In a servo's gear train this wheel turns round a fixed hood and drives a steel pinion that sits above it on the same axis. Heights count from the deck: the hood is 5.8 mm across up to 3.55 mm and 3.7 mm across up to 5.2 mm; the pinion has 12 teeth of module 0.3, shifted by +0.45, with a stub from 5.3 to 6.8 mm whose tips are turned to 4.0 mm. The driver, 8.25 mm away, has 11 teeth of that module and shift from 1.3 to 3.55 mm and pushes with 25 N at stall; on its axis turn a 14.7 mm wheel below 1.3 mm, a 6.85 mm pinion from 3.6 mm up and a 13.2 mm wheel from 7.4 mm up, and 50,000 are needed a year, greased.

The teeth have to sit low and the pinion high, with a hood between, so the wheel becomes a hat. Its brim has 44 teeth, 13.5 mm over the tips and 1.1 mm wide, with 0.6 mm of air to the gears above and below.

The crown is 8.2 mm outside and 6.3 mm inside. That clears the hood by 0.25 mm all round and the neighbouring pinion by 0.7 mm, with a 0.95 mm wall. It is hollow for 3.4 mm, and the top 1.5 mm has a broached star hole that grips the pinion's stub on tips and flanks.

At 25 N the teeth bend with about 25 / (1.1 x 0.3 x 0.33) = 230 MPa, and their flanks see an estimated 1,300 MPa. Brass would not last, so it is case-hardening steel.

It is turned from bar, hollowed in a second chucking, broached, hobbed, hardened, and ground flat underneath.

The part in build123d (millimetres):

```python
"""Second wheel. z = 0 is the underside of its brim, 1.9 above the deck; the crown points up."""

from math import acos, cos, pi, radians, sin, tan
from typing import NamedTuple
from build123d import *

RUNNING_GAP = 0.2
STAR_PRESS = 0.015


class Teeth(NamedTuple):
    module: float
    count: int
    shift: float
    tip: float
    thinned: float  # its share of the backlash


class Cluster(NamedTuple):
    """A wheel and the pinion whose turned-down teeth are pressed into it."""

    wheel: Teeth
    wheel_face: float
    pinion: Teeth
    pinion_face: float
    spigot_d: float
    spigot_l: float
    pilot_d: float


PRESSURE_ANGLE = 20
GEAR_2 = Cluster(Teeth(0.3, 44, -0.45, 13.5, 0.035), 1.1, Teeth(0.3, 12, 0.45, 4.45, 0.015), 2.6, 4.0, 1.5, 3.4)
HAT_D, HAT_BORE, HAT_DEPTH = 8.2, 6.3, 3.4  # gear 2 covers the hood
UP = (Align.CENTER, Align.CENTER, Align.MIN)


def polar(r, angle):
    return r * cos(angle), r * sin(angle)


def teeth(gear, thinner=0.0):
    """An involute outline with a tooth on +X and rounded roots."""
    m, z, alpha = gear.module, gear.count, radians(PRESSURE_ANGLE)
    base, tip = m * z / 2 * cos(alpha), gear.tip / 2
    root = m * (z / 2 - 1.25 + gear.shift)
    foot = root + 0.2 * m

    def half(r):
        at = acos(min(base / r, 1))
        return (pi / 2 + 2 * gear.shift * tan(alpha) - (gear.thinned + thinner) / m) / z + tan(alpha) - alpha - tan(at) + at

    start = max(base, foot)
    radii = [start + (tip - start) * (k / 4) ** 1.5 for k in range(5)]
    with BuildSketch() as plan:
        with BuildLine():
            for middle in (2 * pi * k / z for k in range(z)):
                for side in (-1, 1):
                    Spline([polar(r, middle + side * half(r)) for r in radii])
                    if base > foot:
                        Line(polar(foot, middle + side * half(base)), polar(base, middle + side * half(base)))
                ThreePointArc(polar(tip, middle - half(tip)), polar(tip, middle), polar(tip, middle + half(tip)))
                ThreePointArc(polar(foot, middle + half(foot)), polar(root, middle + pi / z), polar(foot, middle + 2 * pi / z - half(foot)))
        make_face()
    return plan.sketch


def star_hole(gear):
    """The broached hole of a wheel: it grips the stubs of the pinion's teeth on their tops and flanks, and its pilot bore clears their roots."""
    with BuildSketch() as plan:
        add(teeth(gear.pinion._replace(tip=gear.spigot_d - STAR_PRESS), STAR_PRESS / 2))
        Circle(gear.pilot_d / 2)
    return plan.sketch


with BuildPart() as part:
    extrude(teeth(GEAR_2.wheel), amount=GEAR_2.wheel_face)
    Cylinder(HAT_D / 2, HAT_DEPTH + GEAR_2.spigot_l, align=UP)
    chamfer(part.edges().group_by(Axis.Z)[-1], RUNNING_GAP)
    Cylinder(HAT_BORE / 2, HAT_DEPTH, align=UP, mode=Mode.SUBTRACT)
    extrude(star_hole(GEAR_2), amount=HAT_DEPTH + GEAR_2.spigot_l, mode=Mode.SUBTRACT)

result = part.part
```
